This part carries the motor, angle sensor and gear pin of a small servo. Covers close it at z = 7.9 and 15.9 (z from the servo's floor, x from its middle, mm); it passes a 23.5 x 12.2 opening.

- Motor: x = -5.55, front face z = 14.1; 10 across, 8 in x over flats, nose 4 x 0.8.
- Potentiometer: x = 5.65, face z = 14.1; 8.4 across, flat 3.9 toward the motor, 3.2 deep, shaft 1.3.
- Steel pin, 1 x 14: x = 0, from z = 11.7; side load 11 N here.
- Wheels: 9.48 across over the pin from z = 15.15; 9.36 across over the potentiometer from z = 16.05. Both may push down.
- Board, 10.5 x 9.7, z = 7.1 to 7.9, centred at x = 4.65; its two corners at the +x end are cut off by 1.9 to clear the lower cover's corner posts.
- Three 1.2 cores leave downward at the +x end, clamped against the lower cover.
- 1.2 screws pass at (10.3, -4.6) and (-10.3, 4.6), 1.25 pegs at the mirrored corners.

Damp rooms; 1,000,000 a year.

Motor and potentiometer hang from the same height, so one 0.8 mm deck at z = 14.1 seats both and carries the gears on top. The part is moulded in PA6, cored from both ends, with 0.9 mm walls. The motor's round sides are let into them, which leaves about 0.74 mm.

Nylon swells by about 0.7% in damp, so the nose hole is 0.08 mm tight; swelling takes 0.03 of that. The pin is pressed 3.4 mm deep into a boss. Raised bosses stop 0.03 mm under each wheel, so a push never rubs the teeth.

Two hooks catch the potentiometer's back. They bend 0.3 mm over 3.3 mm at 0.6 thickness: 1.5 x 0.6 x 0.3 / 3.3² = 2.5% strain, which nylon takes once. Windows through the deck form their barbs without slides.

A tongue at the +x end runs down to z = 3.4 with a 45 degree jaw behind it, which presses on the lead. Half-wall lips along about half of the lower seam and two thirds of the upper hinder coarse dust.

The part in CadQuery (millimetres):

```python
"""Middle case."""

import math
import cadquery as cq

CASE_L, CASE_W = 23, 11.7  # at the lower seam, the widest place
LOW_SEAM, TOP_SEAM = 7.9, 15.9
DRAFT = 0.5
CORNER_R, EDGE_R = 0.3, 0.15
WALL = 0.9
LEAD_IN = 0.2
LIP_H, LIP_PLAY = 0.6, 0.06  # half-wall lips on both rims of the middle case
LIP_SIDE, LIP_END = 17, 5.6  # their lengths
LOW_LIP_FROM = -3.4  # the lower side lips stop short of the motor
POST_X, POST_Y, POST_R = 10.3, 4.6, 1.2  # corner posts behind the screw heads
SCREWS_AT = [(POST_X, -POST_Y), (-POST_X, POST_Y)]  # one diagonal has screws
PEGS_AT = [(x, -y) for x, y in SCREWS_AT]  # pegs locate the other diagonal
POST_HOLE = 1.4
TONGUE_W = 5.3
TONGUE_END = 3.4
LEAD_SLOT = 3.8
LEAD_SLOPE = 45
JAW_X = 10
RAMP_X = 8.4
TONGUE_LIP, TONGUE_LIP_END = 0.5, 4.3  # lips behind the notch's edges keep the tongue from springing out
PIN_X, OUTPUT_X, MOTOR_X = 0, 5.65, -5.55
FACES = (0.6, 0.9, 2.1, 4.1)  # from the motor to the output
RUN_PLAY = 0.03  # of bores and journals, whose ground core pins and cavities hold 0.01
STACK_GAP = 0.03
WHEEL_GAP = 0.3  # more than two wheels can float and tilt toward each other
PRESS = 0.03  # on the steel pin, which stands on the floor of its hole
SEAT_PRESS = 0.08  # of the motor nose, which stays tight when the nylon has swollen by 0.7%
DECK_UNDER, DECK, FIRST_WHEEL_Z = 14.1, 14.9, 15.15
WHEEL_Z = [FIRST_WHEEL_Z + sum(FACES[:k]) + k * WHEEL_GAP for k in range(4)]
PIN_D = 1
PIN_Z = 11.7
PIN_BOSS_D = 2.8
BOSS_CUT = 0.45  # the thrust boss reaches so far toward gear 1
MOTOR_D = 10
MOTOR_FLATS = 8
MOTOR_NOSE_D = 4
ARCH_W, ARCH_TOP = 7, 10.6  # the potentiometer's wires pass under the motor's wall
POT_D, POT_FLAT, POT_H, WELL_H, WELL_PRESS = 8.4, 3.9, 3.2, 2.4, 0.1
HOOKS_AT, HOOK_ARC, HOOK_SLOT_ARC = (135, 315), 22, 36  # two hooks catch the potentiometer's back
HOOK_T, HOOK_PLAY, BARB, BARB_LAND, BARB_RAMP, WINDOW_W = 0.6, 0.1, 0.3, 0.2, 0.7, 0.8
BARB_Z = DECK_UNDER - POT_H - HOOK_PLAY
POT_SHAFT_D = 1.3
BOARD_L = 10.5
BOARD_W = 9.7
BOARD_CORNER = 1.9
BOARD_RIBS_X, BOARD_LAP, BOARD_PLAY, BOARD_LEAD_IN = (1.6, 6.6), 0.65, 0.1, 0.15
BOARD_X = JAW_X - BOARD_PLAY - BOARD_L / 2
UP = (True, True, False)
FROM_X = (False, True)


def tan(degrees):
    return math.tan(math.radians(degrees))


def polar(radius, degrees):
    return radius * math.cos(math.radians(degrees)), radius * math.sin(math.radians(degrees))


def level(z, x=0):
    """The workplane at height z with its origin at x."""
    return cq.Workplane("XY", origin=(x, 0, z))


def cone(bottom, top, height, x, z):
    """An upright cone, given by its radii, that stands at x and z."""
    return cq.Solid.makeCone(bottom, top, height, cq.Vector(x, 0, z))


def lean(z):
    """How far draft has drawn the case's walls in at height z."""
    return abs(z - LOW_SEAM) * tan(DRAFT)


def case_outline():
    """The case's plan at the lower seam."""
    return cq.Sketch().rect(CASE_L, CASE_W).vertices().fillet(CORNER_R)


def room_outline(z):
    """The room inside a shell at height z, between the four corner posts."""
    inset = WALL + lean(z)
    return (
        cq.Sketch()
        .rect(CASE_L - 2 * inset, CASE_W - 2 * inset)
        .push(SCREWS_AT + PEGS_AT)
        .circle(POST_R, mode="s")
        .reset()
    )


def lip_outline(z):
    """The lips at the seam z, on the inner half of each wall."""
    start, end = LOW_LIP_FROM if z == LOW_SEAM else -LIP_SIDE / 2, LIP_SIDE / 2
    return (
        cq.Sketch()
        .push([((start + end) / 2, 0)])
        .rect(end - start, CASE_W - WALL - 2 * lean(z))
        .reset()
        .rect(CASE_L - WALL - 2 * lean(z), LIP_END)
        .rect(CASE_L - 2 * (WALL + lean(z)), CASE_W - 2 * (WALL + lean(z)), mode="s")
    )


def core_pin(diameter, length, at, up):
    """The room of a drafted core pin that is diameter across at its foot and narrows along up."""
    return cq.Solid.makeCone(
        diameter / 2, diameter / 2 - length * tan(DRAFT), length, cq.Vector(*at), cq.Vector(0, 0, up)
    )


def sector(inner, outer, start, arc, z):
    """A piece of a ring about the output's axis at height z."""
    middle, end = start + arc / 2, start + arc
    return (
        level(z, OUTPUT_X)
        .moveTo(*polar(inner, start))
        .lineTo(*polar(outer, start))
        .threePointArc(polar(outer, middle), polar(outer, end))
        .lineTo(*polar(inner, end))
        .threePointArc(polar(inner, middle), polar(inner, start))
        .close()
    )


def tongue_edge(x):
    """Height at x of the tongue's slanted end."""
    return TONGUE_END + (CASE_L / 2 - EDGE_R - x) * tan(LEAD_SLOPE)


def tongue_lips():
    """The lips on the inner half of the tongue's edges."""
    return (
        level(LOW_SEAM, CASE_L / 2 - WALL)
        .rect(WALL / 2, TONGUE_W + 2 * TONGUE_LIP, centered=FROM_X)
        .extrude(TONGUE_LIP_END - LOW_SEAM, taper=DRAFT)
    )


def board_ribs(z):
    """Ribs on the side walls that lap over the board's edges."""
    inner = BOARD_W / 2 - BOARD_LAP
    return (
        level(z)
        .pushPoints([(x, side * (inner + WALL)) for x in BOARD_RIBS_X for side in (1, -1)])
        .rect(WALL, 2 * WALL)
    )


def hook_window(at):
    """The room of the pin that comes through the deck and forms a hook's barb."""
    plan = sector(POT_D / 2 - WINDOW_W, POT_D / 2, at - HOOK_ARC / 2, HOOK_ARC, BARB_Z)
    return plan.extrude(DECK - BARB_Z)


depth, inside = DECK_UNDER - LOW_SEAM, CASE_L / 2 - WALL

# its two legs stop the board's end
motor_wall = (
    level(DECK_UNDER, MOTOR_X + MOTOR_FLATS / 2)
    .rect(WALL, CASE_W - 1.5 * WALL, centered=FROM_X)
    .extrude(-depth - LIP_H, taper=DRAFT)
    .cut(level(0).rect(CASE_L, ARCH_W).extrude(ARCH_TOP, taper=DRAFT))
)

room = level(LOW_SEAM).placeSketch(room_outline(LOW_SEAM)).extrude(depth, taper=DRAFT)
# rib on the motor's other flat
room = room.cut(
    level(DECK_UNDER, MOTOR_X - MOTOR_FLATS / 2 - 2 * WALL)
    .rect(2 * WALL, WALL, centered=FROM_X)
    .extrude(1.5 - depth, taper=DRAFT)
)
# well of the potentiometer
room = room.cut(level(DECK_UNDER, OUTPUT_X).circle(POT_D / 2 + WALL).extrude(-WELL_H, taper=DRAFT))
room = room.cut(
    level(DECK_UNDER, OUTPUT_X).rect(CASE_L / 2, CASE_W, centered=FROM_X).extrude(-WELL_H, taper=DRAFT)
)
# boss of the middle pin
room = room.cut(
    level(DECK_UNDER, PIN_X).circle(PIN_D / 2 + 0.7).extrude(PIN_Z - WALL - DECK_UNDER, taper=DRAFT)
)
pot = (
    level(DECK_UNDER, OUTPUT_X)
    .circle((POT_D - WELL_PRESS) / 2)
    .extrude(-WELL_H)
    .intersect(
        level(DECK_UNDER, OUTPUT_X - POT_FLAT).rect(2 * POT_D, 2 * POT_D, centered=FROM_X).extrude(-WELL_H)
    )
)
room = room.union(pot)
room = room.union(cone(POT_D / 2 + 0.15, POT_FLAT - 0.1, 0.5, OUTPUT_X, DECK_UNDER - WELL_H))
for at in HOOKS_AT:  # slots that free the hooks
    slot = sector(
        POT_FLAT, POT_D / 2 + 2 * HOOK_T - HOOK_PLAY, at - HOOK_SLOT_ARC / 2, HOOK_SLOT_ARC, DECK_UNDER - WELL_H
    )
    room = room.union(slot.extrude(WELL_H))
room = room.cut(board_ribs(DECK_UNDER).extrude(-depth, taper=DRAFT))

case = level(LOW_SEAM).placeSketch(case_outline()).extrude(TOP_SEAM - LOW_SEAM, taper=DRAFT)
case = case.union(level(TOP_SEAM).placeSketch(lip_outline(TOP_SEAM)).extrude(LIP_H))
case = case.union(level(LOW_SEAM).placeSketch(lip_outline(LOW_SEAM)).extrude(-LIP_H))
# tongue that closes the notch over the lead
case = case.union(
    level(LOW_SEAM, CASE_L / 2 - WALL)
    .rect(WALL, TONGUE_W, centered=FROM_X)
    .extrude(TONGUE_END - LOW_SEAM, taper=DRAFT)
)
case = case.union(tongue_lips()).cut(room).union(motor_wall)
# jaw behind the tongue
jaw_top = DECK_UNDER - WELL_H + 0.5
case = case.union(
    level(jaw_top, JAW_X)
    .rect(inside + WALL / 3 - JAW_X, LEAD_SLOT, centered=FROM_X)
    .extrude(TONGUE_END - jaw_top, taper=DRAFT)
)
case = case.cut(
    cq.Workplane("XZ")
    .polyline([(RAMP_X, TONGUE_END), (CASE_L / 2 - EDGE_R, TONGUE_END), (RAMP_X, tongue_edge(RAMP_X))])
    .close()
    .extrude(LEAD_SLOT / 2, both=True)
)
# lead-in of the board's nest
case = case.cut(
    level(LOW_SEAM - LIP_H, BOARD_X - BOARD_L / 2 - BOARD_PLAY - BOARD_LEAD_IN)
    .rect(BOARD_L - BOARD_CORNER / 2, BOARD_W + 2 * (BOARD_PLAY + BOARD_LEAD_IN), centered=FROM_X)
    .extrude(3 * BOARD_LEAD_IN, taper=30)
)
# the motor's round sides run in the walls
motor_r, motor_h = MOTOR_D / 2 + LIP_PLAY, depth + LIP_H
case = case.cut(
    level(0, MOTOR_X)
    .box(MOTOR_FLATS / 2, CASE_W, DECK_UNDER, centered=UP)
    .intersect(cone(motor_r + motor_h * tan(DRAFT), motor_r, motor_h, MOTOR_X, DECK_UNDER - motor_h))
)
case = case.cut(level(TOP_SEAM).placeSketch(room_outline(TOP_SEAM)).extrude(DECK - TOP_SEAM))

face, barb, back, land = POT_D / 2, POT_D / 2 - BARB, POT_D / 2 + HOOK_T, BARB_Z - BARB_LAND
for at in HOOKS_AT:
    hook = (
        cq.Workplane("XZ", origin=(OUTPUT_X, 0, 0))
        .polyline(
            [
                (face, DECK_UNDER),
                (face, BARB_Z),
                (barb, BARB_Z),
                (barb, land),
                (face + HOOK_PLAY, land - BARB_RAMP),
                (back, land - BARB_RAMP),
                (back, DECK_UNDER),
            ]
        )
        .close()
        .revolve(HOOK_ARC, (0, 0, 0), (0, 1, 0))
        .rotate((OUTPUT_X, 0, 0), (OUTPUT_X, 0, 1), at - HOOK_ARC / 2)
    )
    case = case.union(hook).cut(hook_window(at))

# thrust boss under gear 2, cut back to clear gear 1, on a rib from wall to wall
case = case.union(
    level(DECK, OUTPUT_X)
    .circle(PIN_BOSS_D / 2)
    .extrude(WHEEL_Z[1] - STACK_GAP - DECK)
    .union(level(DECK, OUTPUT_X).box(WALL, CASE_W - WALL, WHEEL_Z[1] - WHEEL_GAP - DECK, centered=UP))
    .cut(
        level(DECK, OUTPUT_X - BOSS_CUT - PIN_BOSS_D)
        .box(PIN_BOSS_D, PIN_BOSS_D, PIN_BOSS_D, centered=(False, True, False))
    )
)
# thrust boss under gear 1
case = case.union(level(DECK, PIN_X).circle(PIN_BOSS_D / 2).extrude(WHEEL_Z[0] - STACK_GAP - DECK))
case = (
    case.copyWorkplane(level(WHEEL_Z[0] - STACK_GAP, PIN_X))
    .pushPoints([(0, 0)])
    .cskHole(PIN_D - PRESS, PIN_D + 0.3, 90, WHEEL_Z[0] - STACK_GAP - PIN_Z)
)
case = case.cut(
    level(DECK_UNDER, OUTPUT_X).circle((POT_SHAFT_D + RUN_PLAY) / 2).extrude(WHEEL_Z[1] - DECK_UNDER)
)
case = case.cut(cone(POT_SHAFT_D / 2 + 0.2, POT_SHAFT_D / 2, 0.2, OUTPUT_X, DECK_UNDER))
case = case.cut(
    level(DECK_UNDER, MOTOR_X).circle((MOTOR_NOSE_D - SEAT_PRESS) / 2).extrude(DECK - DECK_UNDER)
)
case = case.cut(cone(MOTOR_NOSE_D / 2 + 0.12, MOTOR_NOSE_D / 2 - SEAT_PRESS, LEAD_IN, MOTOR_X, DECK_UNDER))
for seam, up in ((LOW_SEAM, 1), (TOP_SEAM, -1)):  # holes in the posts, cored from both ends
    for x, y in SCREWS_AT + PEGS_AT:
        case = case.cut(core_pin(POST_HOLE, (TOP_SEAM - LOW_SEAM) / 2, (x, y, seam), up))

result = case
```
